- Gives a 10 litre spray tank one of its four mounting points.
- The tank is HDPE with a 3 mm wall, which mustn't be pierced here.
- Place: a flat, level ledge on its underside, 32 mm wide. The mounting point's centre is 13 mm from the ledge's outer edge.
- The mounting face must lie 10 mm below the ledge.
- An M5 bolt comes up from below, square to that face, and reaches 7.5 mm past it. It is undone for service.
- Load: 170 N up or down in a hard landing.
- Crop chemicals; 600 a year.

With the wall closed to screws, the lug has to be welded on, and HDPE only welds to HDPE. A round lug can be spin-welded, so it is simply parted off 20 mm rod and faced at both ends. No mould is needed.

The weld melts away about 0.5 mm of the lug's length. Faced to 10 mm, it would leave the mounting face only 9.5 mm below the ledge, so it is faced to 10.5 mm, and the welding machine is set to stop when 10 mm are left.

A diameter of 20 mm keeps 3 mm from the ledge's outer edge. The weld is a ring of 286 mm², so 170 N gives it 0.6 MPa.

HDPE wouldn't hold an M5 thread that is undone again and again, so a 6 mm hole takes a brass heat-set insert, 8 mm long. The hole runs right through, which leaves 2.5 mm beyond the bolt's end, and the bolt can't press on the tank's wall.

The part in build123d (millimetres):

```python
"""Tank lug."""

from build123d import *

LUG_D = 20
LUG_T = 10  # once welded
WELD_MELT = 0.5  # the spin weld takes this off the lug's length
INSERT_D = 6  # the hole for an M5 heat-set insert


def revolved(profile, at=Location(), mode=Mode.ADD):
    """Adds or cuts the solid that a (radius, height) profile sweeps about the z axis of at."""
    with Locations(at):
        add(Solid.revolve(Face(Wire.make_polygon([(r, 0, z) for r, z in profile])), 360, Axis.Z), mode=mode)


def turned(profile):
    with BuildPart() as part:
        revolved(profile)
    return part.part


bore = INSERT_D
outside = LUG_D
height = LUG_T + WELD_MELT

result = turned([(bore / 2, 0), (outside / 2, 0), (outside / 2, height), (bore / 2, height)])
```
